Under the main brush of a floor robot sits a frame that the owner removes to clean the brush. Places are from the brush's axis, which is 19 mm above the floor; x is from the robot's middle.

- The brush, with its end flanges, is 157 long and sweeps a radius of 19.
- The frame bears on the hood's lower edge, 12.5 below the axis.
- The brush's left bearing sits in a cap that slides up into the hood's end wall. The cap's foot, at x = -80.8 to -85.6, is level with the hood's lower edge, and only the frame holds it up.
- On the right the drive's case, from x = 81 outward, hangs to 12.7 below the axis.
- Behind, the hood has ledges at x = ±59, 23.2 back and 4 below the axis. In front it has two finger clips at x = ±59, 14 wide, 26.1 ahead, whose barbs hold up downward-facing edges 10 below the axis.
- The chassis's underside is 10 above the floor. Its opening spans x = -87 to 86, from 28.8 behind to 27.5 ahead, with two slots at x = ±35.5 running on to 37 ahead, and two at x = ±59, 21 wide, to 29.7.
- Two 1 mm wires, 44 long, cross the brush at x = ±25.5. A rubber lip, 1 thick, hangs behind the brush to the floor.
- Door sills of 15 mm must lift it, not catch it, with up to 34 N on it.
- It must not fit the wrong way round. 50,000 a year.

The frame is an ABS moulding, 2.4 mm thick, with its underside 4.1 mm above the floor. Its window is 158 × 34 mm, which lets the brush reach the floor.

- Two hooks behind swing in over the ledges. Their barbs are square, so a pull does not free them. In front stand two keepers for the finger clips. Hooks and keepers differ, so the frame fits one way only.
- Two skids start 3 mm behind the frame's front edge and climb at 28° into the chassis's slots, ending 11.2 mm above the floor. That is above the chassis's underside, so a sill meets a ramp and no edge.
- The wires lie in grooves in the upper face, where the hood covers their ends.
- A rib behind the window reaches 2 mm lower and backs the rubber lip.
- The left end runs on to x = -86.4, and so holds up the bearing's cap.

The right end reaches x = 83, under the drive's case. From x = 81 the case hangs 0.2 mm below the frame's upper face, over a width of 4.5 mm, and would hold a plain frame off the hood. So the upper face has a recess under the brush's axis, 0.5 mm deep and 8 mm wide, from x = 80.5 to the right end. It clears the case by 0.3 mm and leaves the frame 1.9 mm thick there; on either side of it the frame still bears.

Steel passes up through windows in the frame to form barbs and keepers, so the mould needs no slides.

The model, in build123d:

```python
"""Brush guard. Frame under the roller: two hooks behind, two keepers for the hood's clips in front, so that it fits one way only.
Its skids run up into the chassis and lift it over a sill.
The origin is the robot's middle, on the floor, and +y is forward: the brush's axis lies at y = -10, z = 19."""

from math import radians, tan
from build123d import *

DRAFT, STEEP = 0.6, 1.0  # on tall walls, and on small bosses and cores
SLOPE = tan(radians(DRAFT))
WALL = 2.0
HOOK_W = 10.0
HOOK_T = 1.0
BARB = 0.5
Y_ROLLER = -10.0
R_HOOD = 22.0
X_HOOD = 81.0
Z_HOOD = 6.5
CORE_L = 152.0
WIRE_X = 25.5
SKID_X = 35.5
SKID_W = 2.4
SKID_TIP = (26.0, 11.2)
GUARD_HOOK_X, Z_GUARD_CATCH, GUARD_BITE = 59.0, 15.0, 0.8
CLIP_W = 14.0
Y_CLIP = 16.1
Z_KEEPER = 9.0


def paired(*points):
    """Each point and its mirror image on the robot's left."""
    return [(side * x, y) for x, y in points for side in (1, -1)]


def rect(x0, x1, y0, y1, r=0.0):
    with BuildSketch() as sketch:
        with Locations(((x0 + x1) / 2, (y0 + y1) / 2)):
            RectangleRounded(abs(x1 - x0), abs(y1 - y0), r) if r else Rectangle(abs(x1 - x0), abs(y1 - y0))
    return sketch.sketch


def rects(w, h, *centres, r=0.0):
    with BuildSketch() as sketch:
        with Locations(*centres or [(0, 0)]):
            RectangleRounded(w, h, r) if r else Rectangle(w, h)
    return sketch.sketch


def outline(points, r=0.0):
    points = list(points)
    if sum(a[0] * b[1] - a[1] * b[0] for a, b in zip(points, points[1:] + points[:1])) < 0:
        points.reverse()
    with BuildSketch() as sketch:
        Polygon(*points, align=None)
        if r:
            fillet(sketch.vertices(), r)
    return sketch.sketch


def twinned(shape):
    """A sketch and its mirror image on the robot's left."""
    with BuildSketch() as sketch:
        add(shape)
        mirror(about=Plane.YZ)
    return sketch.sketch


def prism(sketch, z0, z1, draft=DRAFT, plane=Plane.XY):
    """Solids that have the outline of a sketch, or of several, at z0 and narrow by the draft on their way to z1."""
    solids, way = [], Vector(0, 0, 1 if z1 > z0 else -1)
    for face in [face for one in (sketch if isinstance(sketch, list) else [sketch]) for face in one.faces()]:
        solid = Solid.extrude(Pos(Z=z0) * face, (0, 0, z1 - z0))
        if draft:
            sides = [f for f in solid.faces() if abs(f.normal_at().Z) < 0.5]
            solid = solid.draft(sides, Plane((0, 0, z0), z_dir=way), draft)
        solids.append(plane * solid)
    return Part() + solids


def barrel(sketch, z0, widest, z1, plane=Plane.XY):
    """Drafted both ways from a parting line."""
    return prism(sketch, widest, z0, plane=plane) + prism(sketch, widest, z1, plane=plane)


def pad(sketch, z0, z1, draft=DRAFT, plane=Plane.XY):
    add(prism(sketch, z0, z1, draft, plane))


def pocket(sketch, z0, z1, draft=DRAFT, plane=Plane.XY):
    add(prism(sketch, z0, z1, draft, plane), mode=Mode.SUBTRACT)


def block(sketch, z0, z1, plane=Plane.XY):
    pad(sketch, z0, z1, 0, plane)


SIDEWAYS = Plane.YZ  # sketched in y and z, extruded along x
REARWARD = Plane.XZ  # sketched in x and z, extruded along -y


def hook(root, catch, ramp, barb):
    """Section of a snap hook that grows from root; its barb points to +x and bears at catch, on a ramp if a firm pull is to free it."""
    way = 1 if catch > root else -1
    lean = abs(catch - root) * SLOPE * 1.2
    return outline([(-HOOK_T - 2 * lean, root), (-lean, root), (0, catch), (barb, catch + way * barb * tan(radians(ramp))), (barb, catch + way * 0.7),
                    (-0.3, catch + way * 2.0), (-HOOK_T + 0.1, catch + way * 2.0)])


def hooks(root, catch, places, ramp=40, barb=BARB):
    """Snap hooks at (x, y, angle), their edges drafted; the flatter the ramp, the harder they hold."""
    end = catch + (2 if catch > root else -2)
    blade = prism(hook(root, catch, ramp, barb), -HOOK_W, HOOK_W, 0, REARWARD) & prism(rects(20, HOOK_W), root, end)
    return Part() + [Location((x, y), angle) * blade for x, y, angle in places]


def at_hooks(x0, x1, extra, places):
    """A rectangle from x0 to x1 across each hook, wider than it by extra a side."""
    return Sketch() + [Location((x, y), angle) * rect(x0, x1, -HOOK_W / 2 - extra, HOOK_W / 2 + extra) for x, y, angle in places]


Y_HOOD_PAD = R_HOOD + 1.2
GUARD_HOOKS = [(x, Y_ROLLER - Y_HOOD_PAD - 0.1, 90) for x in (GUARD_HOOK_X, -GUARD_HOOK_X)]
X_PLUG = CORE_L / 2 + 2.4
Y_HOOD_FOOT = Y_ROLLER + R_HOOD + 0.55


def at_clips(width, y0, y1):
    return twinned(rect(GUARD_HOOK_X - width / 2, GUARD_HOOK_X + width / 2, y0, y1))


Z_GUARD, Y_GUARD = Z_HOOD - 2.4, Y_HOOD_PAD + 2.6
SKID_HEEL = (Y_ROLLER + Y_GUARD - 3, Z_GUARD)


def skid_ramp():
    """All that lies under the line of the guard's skids."""
    return prism(outline([SKID_HEEL, SKID_TIP, (SKID_TIP[0], 0), (SKID_HEEL[0], 0)]), -90, 90, 0, SIDEWAYS)


y_keeper, top = Y_CLIP + 2.1, Z_KEEPER + WALL
with BuildPart() as part:
    block(rect(-86.4, X_HOOD + WALL, Y_ROLLER - Y_GUARD, Y_ROLLER + Y_GUARD, 3), Z_GUARD, Z_HOOD)
    add(barrel(twinned(rect(SKID_X - SKID_W / 2, SKID_X + SKID_W / 2, Y_HOOD_FOOT + 0.3, SKID_TIP[0])), Z_GUARD, Z_HOOD, SKID_TIP[1] + 1.2))
    add(barrel(at_clips(CLIP_W + 4.4, Y_HOOD_FOOT + 0.05, y_keeper) - at_clips(CLIP_W + 0.4, 0, 30), Z_GUARD, Z_HOOD, top))  # these posts also bear on the hood
    block(at_clips(CLIP_W + 2, Y_CLIP + 0.1, y_keeper - 0.1), Z_KEEPER, top)
    add(skid_ramp(), mode=Mode.SUBTRACT)
    pocket(at_clips(CLIP_W + 0.4, Y_HOOD_FOOT, 30), 0, Z_HOOD, 0)
    pad(rect(-X_PLUG, X_PLUG, Y_ROLLER - 18.7, Y_ROLLER - 16), Z_GUARD, Z_GUARD - 2, STEEP)
    add(hooks(Z_HOOD, Z_GUARD_CATCH, GUARD_HOOKS, ramp=0, barb=GUARD_BITE + 0.1))
    pocket(rect(-X_PLUG - 0.6, X_PLUG + 0.6, Y_ROLLER - 17.05, Y_ROLLER + 17.05), Z_GUARD - 2, Z_HOOD, STEEP)
    pocket(at_hooks(-0.1, 2, 0.5, GUARD_HOOKS), 0, Z_HOOD, 0)
    pocket(rects(1.05, 44.2, *paired((WIRE_X, Y_ROLLER))), Z_HOOD - 1, Z_HOOD, 0)
    pocket(rect(X_HOOD - 0.5, X_HOOD + WALL + 1, Y_ROLLER - 4, Y_ROLLER + 4), Z_HOOD - 0.5, Z_HOOD, 0)  # the drive's case hangs 0.2 into this recess

result = part.part
```
